Each of two wing-mounted electric motors on a light unmanned aeroplane hangs on a disc set in the foam nacelle. The foam holds it in a round groove 62.2 mm in diameter and 3 mm wide, centred on the motor axis, with a 50 mm opening in front and a 54 mm one behind. A 2 mm cross-shaped motor mount lies on the front face, its arms at 45° to the vertical, and is held by four M3 screws on a 43 mm circle at the ends of those arms; they must come out from the front, since nobody can reach behind. On a full battery the disc takes 18.5 N of forward pull and 0.36 N·m of torque, and it must let cooling air from round the 35 mm motor through to the speed controller behind. The motor's three 2.4 mm leads go the same way, side by side, 12 mm above the axis. The heads of the four screws that hold the motor to its mount stand 1.65 mm out behind the mount, up to 15.35 mm from the axis, and need room in the disc. Make 200 a year.

The groove asks for a flat 3 mm disc that bonds to foam, so it is laser-cut plywood, 62 mm across. The propeller pulls it forward against the foam shoulder between 50 and 62 mm: 18.5 N on 1,056 mm² is 0.018 MPa, which foam carries easily.

Four 4.4 mm holes take M3 blind nuts from behind, so the motor comes out from the front with its mount. The nuts' 9 mm flanges reach in to a radius of 17 mm. A central bore of 32 mm therefore leaves them fully seated on wood. It also clears the heads of the motor's screws by 0.65 mm, and lets the three leads through.

That bore alone would lie behind the motor, where little air arrives. Two crossed slots, 48 × 12 mm, add four lobes that reach 24 mm from the axis, 6.5 mm beyond the motor's edge. They lie upright and level, between the mount's arms, so the air has a straight way through.

The faces are painted black, and the rim stays bare for the glue.

The model, in build123d:

```python
"""Firewall. Cooling air passes the motor and goes through the four lobes of the bore."""

import math
from build123d import *

PLAY = 0.1  # round a blind nut's barrel
PLY = 3
BLIND_NUTS = {3: (9, 4.2, 2.8), 4: (12, 5.4, 5.5)}  # thread: flange, barrel, barrel's length
FIREWALL_D = 62
FIREWALL_BORE = 32
FIREWALL_VENT = (48, 12)
MOUNT_PCD = 43


def sin(angle):
    return math.sin(math.radians(angle))


def cos(angle):
    return math.cos(math.radians(angle))


MOUNT_SCREWS = [(MOUNT_PCD / 2 * cos(a), MOUNT_PCD / 2 * sin(a)) for a in range(45, 360, 90)]
NUT_HOLE = {d: sizes[1] / 2 + PLAY for d, sizes in BLIND_NUTS.items()}  # radius

with BuildPart() as firewall:
    with BuildSketch():
        Circle(FIREWALL_D / 2)
        Circle(FIREWALL_BORE / 2, mode=Mode.SUBTRACT)
        for angle in (0, 90):
            SlotOverall(*FIREWALL_VENT, angle, mode=Mode.SUBTRACT)
        with Locations(MOUNT_SCREWS):
            Circle(NUT_HOLE[3], mode=Mode.SUBTRACT)
    extrude(amount=PLY)

result = firewall.part
```
